- Carries a drone's flight controller on soft mounts, so that its motion sensors don't feel the rotors (58 Hz in hover).
- Controller: 44 by 84 mm, 12 high, 49 g, centred on the plate with its long side along y. It is held by double-sided tape, and has plugs on three sides.
- Mounts: four gel dampers, 10 mm across, 0.4 N/mm each, at (±27, ±22), with M3 threads on top.
- Arm plugs stand round it, so everything stays within 50 mm of the centre.
- Inside the hull, under canopy and batteries, but not sealed: some rain can come in by the canopy's open vents. 300 a year.

A flat plate is all that this needs: 1.5 mm 5052 sheet, laser cut and anodised, 64 by 60 mm with 6 mm corners.

The four 3.4 mm holes follow the dampers. At x = ±27 the heads of M3 button screws stand about 2 mm clear of the controller, so it can stay taped on while the plate is unscrewed. The controller overhangs by 12 mm at each end.

A 27 by 36 mm window leaves a frame with about 1,670 mm² under the controller for tape. Plate and controller weigh about 60 g together. On 4 × 0.4 = 1.6 N/mm they bounce at some 26 Hz, so about a quarter of the 58 Hz vibration gets through.

CAD program (CadQuery, mm):

```python
"""Damping plate."""

import cadquery as cq

CLEAR = {2.2: 2.5, 3: 3.4, 4: 4.5, 5: 5.5}  # clearance holes
DAMPER = (27, 22)
SHEET_T = 1.5


def four(x, y):
    return [(x, y), (-x, y), (-x, -y), (x, -y)]


window = (
    cq.Workplane("XY")
    .rect(DAMPER[0], 2 * DAMPER[1] - 8)
    .extrude(SHEET_T)
    .edges("|Z")
    .fillet(5)
)

plate = (
    cq.Workplane("XY")
    .rect(2 * DAMPER[0] + 10, 2 * DAMPER[1] + 16)
    .extrude(SHEET_T)
    .edges("|Z")
    .fillet(6)
    .cut(window)
    .faces(">Z")
    .workplane(origin=(0, 0, SHEET_T))
    .pushPoints(four(*DAMPER))
    .hole(CLEAR[3])
)

result = plate
```
